- A float in a snorkel head swings a flat crank, 6.35 mm thick, to shut the air valve when water rises.
- The crank's tail hangs down and ends 95 mm below its pivot. It leans 13° to one side with the valve open, and 13° to the other with it shut.
- This part gives moving water a face at the end of the tail. Rising water should steady the crank near open and help it over once it is past the middle.
- Room: up to 95 mm sideways from the crank, on the float's side only. The other side has a post 0.6 mm away.
- Sea water, slapping waves.
- 4 a year.

The plate stands along the tail, with a 70 mm edge welded up the middle of the crank's flat on the float's side, from 95 to 25 mm below the pivot. Rising water presses the leaning plate outwards, which holds the crank back near open; past the middle it meets the other face and drives the crank on. On a plate square to the tail, rising water would push along the tail, straight through the pivot. With the valve open, the tail's end is 95 × sin 13° = 21 mm to one side of the pivot, but that push leans by the same 13°, and its sideways part cancels what its upward part does. So a square plate has no lever: it neither steadies the crank near open nor helps it over. The plate's middle is 60 mm below the pivot, so whether the float remains in charge is open. How the two balance in real waves is to be tested.

It is a flat plate of 90 × 70 mm, 3 mm thick. It reaches 90 mm from the crank's flat towards the float's side, with nothing past the crank's other face, where the post is. The two free corners are rounded to 6 mm; the two at the crank are square, so that the weld has the whole 70 mm.

Laser-cut 316 stands the sea water and welds straight to the tail.

The model, in FreeCAD:

```python
"""Wave flap. The origin is the middle of the tail's end, at the crank's face on the float's side; x points up the tail to the pivot, and -y towards the float's side."""

import FreeCAD as App
import Part
from FreeCAD import Vector

T3 = 3.04

# it stands along the tail; the square-cornered edge at y = 0 is welded up the middle of the crank's flat
flap = Part.makeBox(70, 90, T3, Vector(0, -90, -T3 / 2))
corners = [e for e in flap.Edges if abs(e.CenterOfMass.z) < 0.01 and e.CenterOfMass.y < -89]

result = flap.makeFillet(6, corners)
Part.show(result)
```
